Two of the four propellers on a 53 g quadcopter turn clockwise seen from above. Design that one; 6,000 a year.
- It pushes by hand onto a steel shaft of 1.492 mm diameter, which stands 3.6 mm above a seat 3.2 mm across. It has to come off again for repairs.
- The motor's crown, 9.2 mm across, turns with it, 0.8 mm below the seat, and slopes down to a rim 12.6 mm across.
- The straight edge of a circuit board passes 26.5 mm from the shaft at blade height. Leave a few millimetres.
- The motor gives 2.4 mN m, at which we expect about 39,000 rpm. It should lift at least 0.39 N there; design for 0.6 N.
- It strikes grass, walls and furniture, and should flex before it breaks.

A diameter of 45 mm leaves 4 mm to the board. Thin blades that survive knocks suggest nylon, PA6, injection moulded with the parting along the blades' edges.

Two blades, up to 8 mm in chord, are 0.85 mm thick near the hub and 0.55 mm at the tip. The leading edge is round. The trailing edge tapers to 0.22 mm, but only over its last 0.6 mm, so that the blade still fills. A blade of about 0.1 g, centred 12 mm out, pulls 20 N at 39,000 rpm, some 6 MPa at the root. Its half of the 0.6 N lift, some 14 mm from the root, bends it by 4.2 N mm, which adds about 8 MPa. Damp PA6 yields at about 40 MPa. The lift is to be tested.

The hub is 3.7 mm across and 4.2 mm high. Its bore is 1.52 mm, 0.014 mm clear of the shaft all round, with three crush ribs reaching in to 1.41 mm, which should grip the shaft yet let the hub be pulled off. Crushed to flats of about 0.22 x 2.4 mm at the damp yield of 40 MPa, they press with some 60 N in all. At a friction of 0.25 that holds about 16 N, where the motor's torque asks for 3.2 N; a dry hub takes about twice as much to push on. A bore of 1.48 mm, 0.012 mm under the shaft, would grip all round, which alone takes some 50 N to push on when dry, and would leave the ribs no room to crush. A small pad under one blade's root takes the gate, clear of the crown, and a second balances it.

The part in FreeCAD (millimetres):

```python
"""Propeller CW."""

import math
import FreeCAD as App
import Part
from FreeCAD import Vector

PROP_D, HUB_D, HUB_H = 45, 3.7, 4.2
PROP_BORE, PROP_LEAD, CRUSH_D, CRUSH_R = 1.52, 0.2, 1.41, 0.2  # the bore clears the 1.492 shaft, and only the three crush ribs grip it
GATE_PAD_W, GATE_R, GATE_ANGLE = 0.8, 2.2, 235  # a pad under each blade's root; one takes the gate, outside the 3.2 seat, and one balances it
BLADE_WALL, BLADE_EDGE, BLADE_TAPER = 0.45, 0.22, 0.6  # the least wall that fills, tapered only just before the trailing edge
BLADE = (  # radius, trailing edge (across, high), leading edge (across, high), camber, thickness
    (0.6, -1.2, 0.4, 1.2, 3.5, 0.1, 0.8),
    (3, -2.4, 0.3, 2.15, 4.0, 0.3, 0.85),
    (6, -3.0, 0.4, 3.35, 4.4, 0.5, 0.8),
    (10, -2.95, 0.7, 4.05, 4.5, 0.55, 0.75),
    (14, -2.55, 1.05, 4.05, 4.4, 0.5, 0.7),
    (18, -2.15, 1.4, 3.5, 4.05, 0.35, 0.65),
    (22.6, -1.6, 1.8, 2.45, 3.3, 0.15, 0.55),
)
ORIGIN, Z_AXIS = Vector(0, 0, 0), Vector(0, 0, 1)


def turned(*points):
    """A solid of revolution about z from its half section (radius, height)."""
    outline = [Vector(r, 0, z) for r, z in points]
    return Part.Face(Part.makePolygon(outline + outline[:1])).revolve(ORIGIN, Z_AXIS, 360)


def camber_line(row, shares, lift=0, thickness=None):
    """Points of a blade section at shares of its chord: on the mean line (0), the back (1) or the face (-1)."""
    radius, tail_x, tail_z, nose_x, nose_z, camber, thick = row
    bow, slant = lambda s: 4 * s * (1 - s), math.hypot(1, (nose_z - tail_z) / (nose_x - tail_x))
    half = lambda s: slant * (thickness or BLADE_WALL + (thick - BLADE_WALL) * bow(s) * (0.6 + 0.8 * s)) / 2
    return [Vector(tail_x + (nose_x - tail_x) * s, -radius, tail_z + (nose_z - tail_z) * s + camber * bow(s) + lift * half(s)) for s in shares]


def spline(points):
    curve = Part.BSplineCurve()
    curve.interpolate(Points=points, Parameters=[0, 0.25, 0.5, 0.75, 1])
    return curve.toShape()


def blade_section(row):
    """Round at the leading edge, and tapered to a narrow land at the trailing edge."""
    chord = math.hypot(row[3] - row[1], row[4] - row[2])
    shares = (BLADE_TAPER / chord, 0.3, 0.5, 0.75, 1 - BLADE_WALL / 2 / chord)
    back, face = (camber_line(row, shares, lift) for lift in (1, -1))
    (upper,), (lower,), (nose,) = camber_line(row, [0], 1, BLADE_EDGE), camber_line(row, [0], -1, BLADE_EDGE), camber_line(row, [1])
    return Part.Wire([
        spline(back),
        Part.Arc(back[-1], nose, face[-1]).toShape(),
        spline(face[::-1]),
        Part.LineSegment(face[0], lower).toShape(),
        Part.LineSegment(lower, upper).toShape(),
        Part.LineSegment(upper, back[0]).toShape(),
    ])


def gate_pad(blade):
    """A slot-shaped pad from the bed up to the underside of the blade."""
    r, inner, outer = GATE_PAD_W / 2, GATE_R - GATE_PAD_W, GATE_R
    slot = Part.Wire([
        Part.LineSegment(Vector(inner, -r, 0), Vector(outer, -r, 0)).toShape(),
        Part.Arc(Vector(outer, -r, 0), Vector(outer + r, 0, 0), Vector(outer, r, 0)).toShape(),
        Part.LineSegment(Vector(outer, r, 0), Vector(inner, r, 0)).toShape(),
        Part.Arc(Vector(inner, r, 0), Vector(inner - r, 0, 0), Vector(inner, -r, 0)).toShape(),
    ])
    column = Part.Face(slot).extrude(Vector(0, 0, 2 * HUB_H)).rotated(ORIGIN, Z_AXIS, GATE_ANGLE)
    return min(column.cut(blade).Solids, key=lambda s: s.CenterOfMass.z)


def make_propeller_ccw():
    bore = PROP_BORE / 2
    blade = Part.makeLoft([blade_section(row) for row in BLADE], True, False, False, 8)
    blade = blade.common(Part.makeCylinder(PROP_D / 2, 4 * HUB_H, Vector(0, 0, -2 * HUB_H)))
    blade = blade.fuse(gate_pad(blade))

    propeller = Part.makeCylinder(HUB_D / 2, HUB_H)
    propeller = propeller.multiFuse([blade, blade.rotated(ORIGIN, Z_AXIS, 180)]).removeSplitter()
    propeller = propeller.cut(turned((0, 0), (bore + PROP_LEAD, 0), (bore, 0.3), (bore, HUB_H - 0.3), (bore + PROP_LEAD, HUB_H), (0, HUB_H)))

    rib = turned((0, 0.4), (CRUSH_R / 2, 0.4), (CRUSH_R, 0.9), (CRUSH_R, HUB_H - 0.9), (CRUSH_R / 2, HUB_H - 0.4), (0, HUB_H - 0.4))
    rib = rib.translated(Vector(CRUSH_D / 2 + CRUSH_R, 0, 0))
    return propeller.multiFuse([rib.rotated(ORIGIN, Z_AXIS, angle) for angle in (0, 120, 240)]).removeSplitter()


def make_propeller_cw():
    return make_propeller_ccw().mirror(ORIGIN, Vector(1, 0, 0))


result = make_propeller_cw()
Part.show(result)
```
